Children must not reach the two AA cells in a toy's remote. Design the door. The datum is the centre of the cell bay, with x along the cells; depths are from the ledge that the door rests on.

- Recess in the shell: 1.6 mm deep, 32.5 wide from x = -28.55 to 30.15, with narrower ends 9.9 wide that run out to x = -32.65 and 38.15.
- Bay opening: about 54.4 x 29.8.
- Pocket under the shell beyond x = -32.65: 6.4 wide, 0.2 to 2.0 deep, to x = -34.4. The ledge is cut away in front of it, as wide and 2.0 deep, from x = -29.2 to -32.65.
- Screw at x = 32.4: 2.2 x 12, head 4.2 across and 1.83 high, with a 1.5 waist 6.8 long under the head. Its boss starts 7.4 deep. Loosened, it can slide 1.6 along x. The shell has a hollow there, 7.3 wide and 2 deep, from x = 28.75 to 37.65.
- It opens only with a screwdriver, and the screw stays in it.
- Flush outside; 100,000 a year.

One end hooks and the other is screwed, so a single screw is enough. The door is a flat ABS moulding, 1.6 mm thick to lie flush, and overlaps the bay by 1.2 on every side.

The hook is 6 wide and 1.2 thick and reaches x = -34.0, which puts 1.35 under the shell. The door is made short at the screw's end, so it can slide 1.6 and free the hook.

The screw sits in a 7 mm dimple that goes 2 deep into the shell's hollow. Its seat is 0.6 below the ledge, so the head ends 0.4 under the outer face.

A web 0.8 thick with a 1.75 hole closes the dimple's foot. The 2.2 thread cuts its way through once. After that the 1.5 waist turns freely in the hole, and the thread can't drop back out. The waist is long enough for the screw's 5.2 mm of thread to leave the boss before it meets the web, so the door can then slide.

The model, in FreeCAD:

```python
"""Remote door."""

import math

import FreeCAD as App
import Part
from FreeCAD import Vector

DRAFT = 0.6  # on ribs, bosses and bores
SMALL = {"d": 2.2, "pilot": 1.75, "clear": 2.4, "well": 4.7, "floor": 1.4}  # tapping screw 2.2
CELL_PITCH = 14.8
BAY_HALF = 27.2
DOOR_T = 1.6
DOOR_DIMPLE = 2
DOOR_WEB = 0.8


def tan(degrees):
    return math.tan(math.radians(degrees))


def outline(corners):
    """A closed wire through the corners, all square, rounded by their radii."""
    points = [Vector(x, y, 0) for x, y, r in corners]
    arcs = []
    for k, (point, corner) in enumerate(zip(points, corners)):
        a = (point - points[k - 1]).normalize()
        b = (points[(k + 1) % len(points)] - point).normalize()
        r = corner[2]
        sag = (b - a) * (r * (1 - math.sqrt(0.5)))
        arcs.append((point - a * r, point + sag, point + b * r))
    edges = []
    for arc, after in zip(arcs, arcs[1:] + arcs[:1]):
        edges.append(Part.Arc(*arc).toShape())
        edges.append(Part.LineSegment(arc[2], after[0]).toShape())
    return Part.Wire(edges)


def pin(at, d, a, b, draft=0):
    """A round feature along z from a, where it is d across, up to b."""
    start = Vector(at[0], at[1], a)
    if draft:
        return Part.makeCone(d / 2, d / 2 + (b - a) * tan(draft), b - a, start)
    return Part.makeCylinder(d / 2, b - a, start)


def well(at, meet, end, screw):
    """The well for a screw's head and its clearance hole."""
    head = pin(at, screw["well"], meet + screw["floor"], end, DRAFT)
    return head.fuse(pin(at, screw["clear"], meet - 1, meet + 2))


def door_outline(along, across, ears, x):
    a, b, tab, screw = along + 1.2, across + 1.2, along + 5.3, x + 4
    return [(-a, -b, 1), (a, -b, 1), (a, ears - 4.8, 0.6), (screw, ears - 4.8, 3.5), (screw, ears + 4.8, 3.5), (a, ears + 4.8, 0.6), (a, b, 1),
            (-a, b, 1), (-a, ears + 4.8, 0.6), (-tab, ears + 4.8, 0.8), (-tab, ears - 4.8, 0.8), (-a, ears - 4.8, 0.6)]


# half sizes along and across its slide, the line of its tab and screw, the screw's place
along, across, ears, screw = BAY_HALF, CELL_PITCH + 0.1, 0, 32.4

lid = Part.Face(outline(door_outline(along, across, ears, screw))).extrude(Vector(0, 0, DOOR_T))
lid = lid.multiFuse([
    Part.makeBox(1.6, 6, 1.1, Vector(-along - 5.3, ears - 3, -0.8)),
    Part.makeBox(3.1, 6, 1.2, Vector(-along - 6.8, ears - 3, -1.55)),
    pin((screw, ears), 7, -DOOR_DIMPLE, 0.5),
]).removeSplitter()
lid = lid.cut(well((screw, ears), -DOOR_DIMPLE, 3, SMALL))

# the screw taps its way through this web; then its waist turns free in it, and its thread keeps it in the door
web = pin((screw, ears), 2 * SMALL["d"], -DOOR_DIMPLE, -DOOR_DIMPLE + DOOR_WEB)
web = web.cut(pin((screw, ears), SMALL["pilot"], -DOOR_DIMPLE - 1, -DOOR_DIMPLE + DOOR_WEB + 1))
lid = lid.fuse(web).removeSplitter()

result = lid
Part.show(result)
```
